Inside a 48 mm bore, a wall has to hold the rear bearing of a small shaft. The same wall serves oil-filled propeller motors and one dry tilt drive on an underwater vehicle, 180 a year in all.

- Datum: the wall's rear face, which rests on a shoulder in the aluminium can; the shoulder is open to 44 mm.
- Bearing: 688 (8 × 16 × 5 mm), fitted from the front. The space for the wall is 10 mm long.
- The shaft may float 0.3 mm rearward; after that the wall must stop it against up to 250 N.
- Radial load: about 20 N in a knock.
- A driver or gearmotor screws to the rear face with two M3 screws, 34 mm apart.
- Two bundles of motor leads pass through in 6 mm bushes, on the same circle, square to the screws.

The bearing must run true to the can, so rim and seat are turned in one chucking. Aluminium 6061 expands with the can around it.

The rim is 47.96 mm across, which leaves 0.04 mm for a bonded fit. The bearing seat is a sliding fit, 16 H6 (16.000 to 16.011 mm), and 5.3 mm deep: the ring's 5 mm and 0.3 mm of room for the float. A light press, 0.01 mm under size, would give the shaft the room and not the float, for a pressed ring does not slide freely. Retaining compound would hold it too, so none goes in. The front bearing is pressed into the nose cap and would still hold the shaft, so that cap's designer is asked for a sliding seat as well, 22 H6 (22.000 to 22.013 mm), without compound. Behind the rear seat the bore narrows to 13 mm. That land touches only the outer ring, and 250 N over its 68 mm² is under 4 MPa. The load then goes through the rim into the can's shoulder.

The plate fills the full 10 mm, so the two M3 threads can run right through. Two plain 6 mm holes at right angles to them take the lead bushes. Small chamfers at seat and rim start both fits.

CAD program (build123d, mm):

```python
"""Bearing plate."""

from math import cos, radians, sin
from build123d import *

BOND = 0.04  # play of a bonded seat
LEAD = 0.5  # lead-in chamfer
STATOR_D = 48
REAR_BEARING, WEB_Z = (8, 16, 5), (168, 178)  # 688 in the bearing plate
END_PLAY = 0.3  # the outer ring slides this far in its seat, which is 16 H6
WEB_PCD, WEB_WIRE_D = 34, 6
CUT = Mode.SUBTRACT
Z = Vector(0, 0, 1)


def polar(r, angle):
    return r * cos(radians(angle)), r * sin(radians(angle))


def facing(at, z, x=None):
    """The place whose origin is at and whose z axis is z."""
    return Location(Plane(Vector(at), x_dir=x, z_dir=z))


def outline(points, plane=Plane.XY):
    """A face through the points; a third number rounds that corner."""
    with BuildSketch() as sketch:
        with BuildLine():
            Polyline([p[:2] for p in points], close=True)
        make_face()
        for p in points:
            if len(p) > 2:
                fillet(sketch.vertices().sort_by_distance((p[0], p[1], 0))[0], p[2])
    return plane * sketch.sketch


def half_section(points):
    """The half section of a round piece, from (diameter, z) or (diameter, z, corner radius)."""
    return outline([(p[0] / 2, *p[1:]) for p in points], Plane.XZ)


def round_tool(points):
    return Solid.revolve(half_section(points).face(), 360, Axis.Z)


def bored(d, depth):
    return round_tool([(0, 0), (d, 0), (d, -depth), (0, -depth)])


def cut(tool, places):
    """Takes the tool out of the piece that is being built, at each place."""
    with Locations(*places):
        add(tool, mode=CUT)


def ring_of(count, r, z, way=1, start=0):
    """Places on a bolt circle, looking along +z or -z."""
    return [facing((*polar(r, start + 360 * k / count), z), Z * way) for k in range(count)]


WEB_SCREWS, WEB_WIRES = ring_of(2, WEB_PCD / 2, 0), ring_of(2, WEB_PCD / 2, 0, start=90)

t, d, seat = WEB_Z[1] - WEB_Z[0], STATOR_D - BOND, REAR_BEARING[2] + END_PLAY
with BuildPart() as plate:
    revolve(half_section([(REAR_BEARING[1] + 2 * LEAD, -t), (d, -t), (d, -LEAD), (d - 2 * LEAD, 0), (13, 0), (13, seat - t), (REAR_BEARING[1], seat - t), (REAR_BEARING[1], LEAD - t)]), Axis.Z)
    cut(bored(3, t), WEB_SCREWS)
    cut(bored(WEB_WIRE_D, t), WEB_WIRES)

result = plate.part
```
